The top of our floor robot needs a glossy face that wipes clean. It lies on a flat deck, in a round recess 313.6 mm across and 1.6 mm deep. Measure from the recess's centre, with y forward.

A round collar 78 mm across rises from the deck at y 32, with a 0.5 mm fillet at its foot. At y 127 the spring of a touch key, 10.4 mm across, presses up through the deck with 1 N; it must sense a finger through your part. At y 90 a lamp shines up through a 5 mm hole and has to be seen. The deck also has an empty 10 mm hole at y −20, which you may use.

Apart from a few small slots, the deck backs the part everywhere else. We need 50,000 a year.

The face must be glossy, pass light and let a touch key work, so I mould it in tinted polycarbonate and leave it closed over both key and lamp. No gap collects dirt there.

It is a disc 313 mm across, which leaves 0.3 mm all round in the recess. At 2 mm it is thin enough for the key to sense a finger, and the deck, to which it is glued, takes any load. It stands 0.4 mm above the recess's rim, with a 1 mm chamfer round its upper edge.

The hole for the collar is 78.5 mm. A small chamfer on its underside clears the fillet at the collar's foot, so the plate lies flat.

The mould is gated on the hidden face at y −20. The gate's stub stands in the deck's empty hole, and the polished side shows no mark of it. But the melt parts round the collar's hole and meets again ahead of it, which would leave a weld line on the gloss from the hole to the front edge, across lamp and key. So the mould's polished face must be heated to some 160 °C while it fills, above the point where polycarbonate softens, and cooled before it opens; the line then closes out of sight.

The model, in CadQuery:

```python
"""Top plate, drawn upside down: z points down, from the glossy face at 20 to the deck at 22. x and y start at the recess's centre."""

import cadquery as cq

TOP = 20
DECK = 22
PLATE_R = 156.5
TURRET = (0, 32)
TURRET_R = 39

plate = (
    cq.Workplane("XY", origin=(0, 0, TOP))
    .circle(PLATE_R)
    .extrude(DECK - TOP)
    .faces("<Z")
    .edges()
    .chamfer(1)
)
plate = plate.faces(">Z").workplane(origin=(*TURRET, DECK)).hole(2 * TURRET_R + 0.5)
plate = (
    plate.faces(">Z")
    .edges(cq.selectors.RadiusNthSelector(0))
    .chamfer(0.3)  # clears the fillet of the shell's collar
)

result = plate
```
